A motor's 8 mm shaft points up through its mounting plate and carries a pinion. At full torque the teeth push it away with 640 N, 21 mm above the plate. We want a support for an 8 × 16 × 5 mm bearing on that shaft, its middle 33.5 mm above the plate.

From the shaft's axis and the plate's top: the pinion is 19.5 mm across and reaches 29 mm up. The large gear comes in from behind to 7.2 mm from the axis, at heights 14 to 28 mm. Four screw heads, 7.6 mm across, sit on the plate on a 30 mm circle at 45°. The plate has M4 threads at x ±19, 11.5 mm ahead, and 4 mm dowels standing 5 mm proud at x ±19, 2 mm ahead. A greased case, which reaches 30 mm up, begins 3.5 mm behind the axis. Its 1 mm lid lies on top of that, and is cut out for the support: 24 mm wide, 32 mm at the mouth, and to 12 mm behind the axis. Everything must pass a 46.1 mm wide notch. 120 needed yearly.

The bearing has to sit true over the motor, yet the gear needs one side open. That gives a horseshoe with a roof, milled from a 6061 block.

The chamber is 30 mm wide and high, open to the rear. Its width is set by the screw heads, which reach 14.4 mm from the axis, not by the pinion. The side walls are 8 mm thick and carry the bolts and dowels; the front wall only keeps grease in and is 2 mm. Outside it measures 46 mm, to slide in the notch.

The roof is 6 mm: 5 mm of bearing seat and a 1 mm lip. It runs back as a 22 mm wide nose, which leaves 3 mm round the seat, over the gear. The dowel holes are 4.02 mm, so the housing lifts off by hand and returns to the same place. Two M4 bolts pass through its full 36 mm height.

The part in FreeCAD (millimetres):

```python
"""Pinion housing."""

import math
import FreeCAD as App
import Part
from FreeCAD import Vector

Z = Vector(0, 0, 1)
SIDES = (-1, 1)  # right, left
CLEAR = {3: 3.4, 4: 4.5, 5: 5.5, 6: 6.6}  # clearance holes
PRESS = 0.01
DOWEL = (4, 10)
LOWER_Z = 348
PAN_TOP = 378
MOUNT = (43, 21, 5)
PINION_BEARING, HOUSING_HALF, HOUSING_Y, HOUSING_WALL, HOUSING_TOP = (8, 16, 5), 23, (-17, 3), 8, 384  # 688, over the pinion
HOUSING_BOLT, HOUSING_DOWEL = -11.5, -2  # from the motor's axis


def outline(points):
    """A face through corners (u, v) or (u, v, radius)."""
    corners = [Vector(p[0], p[1], 0) for p in points]
    pieces = []
    for i, corner in enumerate(corners):
        if len(points[i]) == 2:
            pieces.append((corner, None, corner))
            continue
        r = points[i][2]
        back = (corners[i - 1] - corner).normalize()
        ahead = (corners[(i + 1) % len(corners)] - corner).normalize()
        half_angle = back.getAngle(ahead) / 2
        reach = r / math.tan(half_angle)
        middle = corner + (back + ahead).normalize() * (r / math.sin(half_angle) - r)
        pieces.append((corner + back * reach, middle, corner + ahead * reach))

    edges = []
    for i, (start, middle, end) in enumerate(pieces):
        edges.append(Part.LineSegment(pieces[i - 1][2], start).toShape())
        if middle is not None:
            edges.append(Part.Arc(start, middle, end).toShape())
    return Part.Face(Part.Wire(edges))


def mirrored(half):
    """A symmetric outline from its +u half."""
    return [*half, *((-p[0], *p[1:]) for p in reversed(half) if p[0])]


def hole(at, way, d, depth):
    return Part.makeCylinder(d / 2, depth, Vector(*at), way)


HOUSING_BOLTS, HOUSING_DOWELS = ([(side * (HOUSING_HALF - HOUSING_WALL / 2), y, 0) for side in SIDES] for y in (HOUSING_BOLT, HOUSING_DOWEL))
HOUSING_H, HOUSING_NOSE, CHAMBER = HOUSING_TOP - LOWER_Z, 11, HOUSING_HALF - HOUSING_WALL


def housing_plan():
    (front, rear), r = HOUSING_Y, HOUSING_NOSE
    return outline(mirrored([(HOUSING_HALF, front, 2), (HOUSING_HALF, rear, 1), (r, rear, 4.2), (r, r, 3.5)]))


def housing_chamber():
    return outline(mirrored([(CHAMBER, -CHAMBER, 4.2), (CHAMBER, 2 * HOUSING_NOSE)]))


def make_pinion_housing():
    housing = housing_plan().extrude(Z * HOUSING_H)
    housing = housing.cut(housing_chamber().extrude(Z * (PAN_TOP - LOWER_Z)))
    housing = housing.cut(hole((0, 0, HOUSING_H), Z * -1, PINION_BEARING[1] - PRESS, PINION_BEARING[2]))
    housing = housing.cut(hole((0, 0, 0), Z, PINION_BEARING[1] - 2.5, HOUSING_H))
    for at in HOUSING_BOLTS:
        housing = housing.cut(hole(at, Z, CLEAR[4], HOUSING_H))
    for at in HOUSING_DOWELS:
        housing = housing.cut(hole(at, Z, DOWEL[0] + 0.02, DOWEL[1] - MOUNT[2] + 1.5))
    return housing.removeSplitter()


result = make_pinion_housing()
Part.show(result)
```
